- The rear bumper's striking bar on a rail cart. Datum: the middle of its front face, which looks toward the cart.
- Two 15 mm stainless rods carry it, 25 mm left and right of the datum at mid-height. Each ends in a shoulder with a 10 mm spigot, 2 mm long. The joint is permanent.
- The bar moves 30 mm toward the cart. At the end of that stroke the push handle's rearmost point lies 18.4 mm behind the bar's front face, and an obstacle must still meet the bar first.
- It should catch obstacles over a width of at least 280 mm.
- Worst blow: 900 N on one end.
- Outdoor paths and wet aisles.
- 300 a year.

The handle sets the depth. The bar must be deeper than 18.4 mm, so I take 20 mm, which keeps it 1.6 mm proud at full stroke. It is 310 mm long.

A blow on one end acts 130 mm outside the nearer rod: 900 N × 130 mm = 117 N m. An 8 mm flat bar 40 mm high would see 274 MPa and bend. A closed 40 × 20 × 2 mm S235 tube weighs less, and even at the rod holes it sees only about 130 MPa.

The tube also gives the rods a good seat. Each enters through a 15.1 mm hole in the front wall and stands with its shoulder on the rear wall. Its spigot fills a 10.1 mm hole there and is plug welded from outside. Held at two walls, the rods stay square.

The work is sawing and drilling in a jig, then welding and powder coat. There is a 12 mm hole through both walls near each end. These holes lie at mid-height and plastic plugs close the tube's ends, so by themselves they would leave water standing up to 12 mm deep (18 mm from mid-height to the tube's floor, less the hole's 6 mm radius), and it would rust the steel from inside. A 6 mm drain hole in the middle of the underside near each end, 141 mm left and right of the datum, therefore lets the water out at the floor. Both are drilled before the powder coat.

The model, in build123d:

```python
"""Tail bar."""

from math import atan2, degrees, dist, radians, tan
from build123d import *

SIDES = (1, -1)
ROD_X = 25
ROD_D = 15
ROD_SPIGOT_D = 10
BAR_L = 310
BAR_TUBE = (20, 40, 2)
BAR_HOLE_X = 141


def outline(points, plane=Plane.XY, holes=(), slots=()):
    """A polygon of (x, y) or (x, y, corner radius), less holes (x, y, d) and slots (from, to, width)."""
    turn = sum(a[0] * b[1] - b[0] * a[1] for a, b in zip(points, points[1:] + points[:1]))
    with BuildSketch(plane) as sketch:
        Polygon(*[p[:2] for p in (points if turn > 0 else points[::-1])], align=None)
        for x, y, *radius in points:
            if radius:
                fillet(sketch.vertices().sort_by_distance((x, y, 0))[0], radius[0])
        for x, y, d in holes:
            with Locations((x, y)):
                Circle(d / 2, mode=Mode.SUBTRACT)
        for a, b, width in slots:
            with Locations(((a[0] + b[0]) / 2, (a[1] + b[1]) / 2)):
                SlotCenterToCenter(dist(a, b), width, degrees(atan2(b[1] - a[1], b[0] - a[0])), mode=Mode.SUBTRACT)
    return sketch.sketch


def box_tube(wide, high, wall, plane=Plane.XY):
    with BuildSketch(plane) as section:
        RectangleRounded(wide, high, 1.5 * wall)
        RectangleRounded(wide - 2 * wall, high - 2 * wall, wall / 2, mode=Mode.SUBTRACT)
    return section.sketch


def turned(points, plane=Plane.XY, mode=Mode.ADD):
    """Revolves a profile of (radius, height) about the plane's normal."""
    revolve(outline(points, Plane(plane.origin, plane.x_dir, -plane.y_dir)), Axis(plane.origin, plane.z_dir), mode=mode)


def drill(d, at, way, depth, point=False):
    """A hole from a point along a direction, flat-bottomed or with a drill's point."""
    tip = d / 2 * tan(radians(31)) if point else 0
    turned([(0, 0), (d / 2, 0), (d / 2, depth), (0, depth + tip)], Plane(at, z_dir=way), Mode.SUBTRACT)


def bar_holes():
    """Diameter, start, direction and depth: at the ends through both walls and as a drain in the underside, for each rod in the front wall and for its spigot in the rear."""
    deep, high, wall = BAR_TUBE
    return [hole for s in SIDES for hole in ((12, (s * BAR_HOLE_X, 0, 0), (0, 1, 0), deep + 2), (6, (s * BAR_HOLE_X, deep / 2, -high / 2), (0, 0, 1), 2 * wall),
                                             (ROD_D + 0.1, (s * ROD_X, 0, 0), (0, 1, 0), 2 * wall),
                                             (ROD_SPIGOT_D + 0.1, (s * ROD_X, deep, 0), (0, -1, 0), 2 * wall))]


with BuildPart() as bar:
    extrude(box_tube(*BAR_TUBE, Plane.YZ.shift_origin((0, BAR_TUBE[0] / 2, 0))), BAR_L / 2, both=True)
    for hole in bar_holes():
        drill(*hole)

result = bar.part
```
